- Two leg profiles stand end to end in a machine frame; this part, on each of two adjacent outer faces, joins them.
- The faces are 40 mm wide with 4 mm corner radii and a central slot, mouth 8.2 mm.
- Datum: the joint line. A steel nut bar inside the slot has M8 threads at 20 and 60 mm on both sides of it.
- Worst load: 90 Nm of bending at the joint, in either plane, when the machine stops hard.
- It must come off with the frame standing.
- Overspray, solvent wipes.
- Yearly need: 96.

I make this a flat strip, 160 x 36 x 4 mm, laser cut from 6061-T6. Four 9 mm holes at 20 and 60 mm either side of the joint match the nut bar, and M8 button screws go in from outside, so the joint opens without moving the frame.

The hard case is bending in the strip's own plane. At the joint line the section modulus is 4 x 36² / 6 = 864 mm³, so 90 Nm gives 104 MPa if one strip takes it all, against a yield of about 275 MPa. At half the thickness it would be at 208 MPa, too close for a joint that is shaken daily.

The 36 mm width stays inside the 40 mm face, so two strips can meet at a corner without touching. Corners are rounded 3 mm, edges are tumbled and the strip is anodised.

CAD program (FreeCAD, mm):

```python
"""Joining strip."""

import FreeCAD as App
import Part
from FreeCAD import Vector

CLEAR = {3: 3.4, 4: 4.5, 5: 5.5, 6: 6.6, 8: 9.0}
STRIP_L, STRIP_W, STRIP_T = 160, 36, 4
STRIP_STATIONS = (-60, -20, 20, 60)


def make_joining_strip():
    strip = Part.makeBox(STRIP_L, STRIP_W, STRIP_T, Vector(-STRIP_L / 2, -STRIP_W / 2, 0))
    corners = [e for e in strip.Edges if e.BoundBox.ZLength > STRIP_T / 2]
    strip = strip.makeFillet(3, corners)
    bores = [Part.makeCylinder(CLEAR[8] / 2, STRIP_T + 2, Vector(x, 0, -1)) for x in STRIP_STATIONS]
    return strip.cut(bores)


result = make_joining_strip()
Part.show(result)
```
